Rollers enter a crossed roller bearing through a radial hole in its outer ring. This part then shuts the hole and completes the track.

Measured outward from the ring's 86 mm bore:
- the hole is 9 mm across and runs through to the outside, at 12 mm, where nothing may stand proud;
- a 3 mm dowel, parallel to the bearing's axis, crosses the hole at 8 mm, pressed into a blind hole in the ring;
- the track is a 90° groove for 6 mm rollers on an 85 mm circle, centred on the hole.

Rollers must pass over without a bump. One can push the part outward with about 500 N. The bearing is full of grease, which may not escape through the hole. Temperature: up to 70 °C. One goes in each bearing, 2,000 a year.

Since rollers run over its end, the plug is made of the ring's kind of steel, 100Cr6, hardened through. It is turned to 8.98 mm, its share of the raceway milled and its pin hole drilled. The raceway is ground last, with the plug pinned in its ring. That brings both surfaces flush. The plug must then come out again to let the rollers in, so a longer pin of the same size holds it during grinding: the dowel could not be pulled from its blind hole.

The groove in the end is curved about the bearing's axis, not cut straight, so it follows the ring's track. It has a narrow relief at its root for the grinding wheel.

The dowel fixes depth and angle together. It is in double shear: 500 N over two sections of 7.1 mm² is 35 MPa.

The plug also goes in turned by 180°. Its track, ground in place, could then stand off the ring's, and rollers would bump. So before the plug is first taken out, its outer end and the ring beside it are etched with the same number and with lines that meet. The plug's line runs from the middle to one edge only, so the lines meet only when the plug is the right way round. The ring's designer is asked to put the ring's number and line on its drawing.

An O-ring of 7.5 x 1 keeps the grease in. Its groove, 1.5 mm wide, starts 4.5 mm from the inner end, between raceway and pin hole. The plug is 11.5 mm long and so ends 0.5 mm below the outside of the ring.

The model, in FreeCAD:

```python
"""Loading plug. Shuts the rollers' loading hole. Its end at z = 0 carries its share of the raceway, curved about the ring's axis and flush with it."""

import math
import FreeCAD as App
import Part
from FreeCAD import Vector

BREAK = 0.3
PILOT_FIT = 0.02
DOWEL = 3
GLAND = {1: (1.5, 0.75), 1.5: (2, 1.15)}  # O-ring cord: width and depth of its groove
RELIEF_W, RELIEF_DEPTH = 1.1, 0.2  # wheel relief at the root of a V raceway
RACE_GAP = 0.5  # from the rollers' circle to each ring
OUTER_D = 110
OUTER_PCD = 102
HAT_RACE_D = 85
HAT_ROLLER = 6
PLUG_D = 9
PLUG_SINK = 0.5
PLUG_ORING = (7.5, 1)
PLUG_GLAND_AT = 4.5


def vee(race_d, level, roller, side):
    """The corners of a 90 degree raceway with its wheel relief, from the front; side is 1 in an outer ring, -1 in an inner."""
    half = roller / math.sqrt(2)
    land, neck, floor = (race_d + 2 * side * depth for depth in (RACE_GAP, half - RELIEF_W / 2, half + RELIEF_DEPTH))
    front = [(land, half - RACE_GAP), (neck, RELIEF_W / 2), (floor, RELIEF_W / 2)]
    return [(d, level + z) for d, z in front] + [(d, level - z) for d, z in reversed(front)]


def neck(d, bore, oring, level):
    """The corners of an O-ring's groove in a spigot of diameter d that goes into that bore; level is its rear wall."""
    width, depth = GLAND[oring[1]]
    return [(d, level + width), (bore - 2 * depth, level + width), (bore - 2 * depth, level), (d, level)]


HAT_RING_BORE = HAT_RACE_D + 2 * RACE_GAP
PLUG_L = (OUTER_D - HAT_RING_BORE) / 2 - PLUG_SINK
LOADING_PLUG = [
    (0, PLUG_L),
    (PLUG_D - PILOT_FIT - 2 * BREAK, PLUG_L),
    (PLUG_D - PILOT_FIT, PLUG_L - BREAK),
    *neck(PLUG_D - PILOT_FIT, PLUG_D, PLUG_ORING, PLUG_GLAND_AT),
    (PLUG_D - PILOT_FIT, 0),
    (0, 0),
]
PLUG_DOWEL_AT = (OUTER_PCD - HAT_RING_BORE) / 2


def section(points):
    """A face in the XZ plane with these (x, z) corners."""
    corners = [Vector(x, 0, z) for x, z in points]
    return Part.Face(Part.makePolygon(corners + corners[:1]))


# Before it first leaves its ring, the outer end is etched with the ring's number and a line from the middle to one edge, which meets the ring's line
plug = section([(d / 2, z) for d, z in LOADING_PLUG]).revolve(Vector(0, 0, 0), Vector(0, 0, 1), 360)

flanks = [(z, (d - HAT_RING_BORE) / 2) for d, z in vee(HAT_RACE_D, 0, HAT_ROLLER, 1)]
profile = section([(flanks[0][0] + 1, -1), *flanks[1:-1], (flanks[-1][0] - 1, -1)])
ring_centre = Vector(0, 0, -HAT_RING_BORE / 2)
raceway = profile.revolve(ring_centre, Vector(1, 0, 0), 360)
raceway.rotate(ring_centre, Vector(1, 0, 0), 180)  # keeps the seam away from the plug
plug = plug.cut(raceway)

dowel_hole = Part.makeCylinder(DOWEL / 2, 2 * PLUG_D, Vector(-PLUG_D, 0, PLUG_DOWEL_AT), Vector(1, 0, 0))
plug = plug.cut(dowel_hole).removeSplitter()

result = plug
Part.show(result)
```
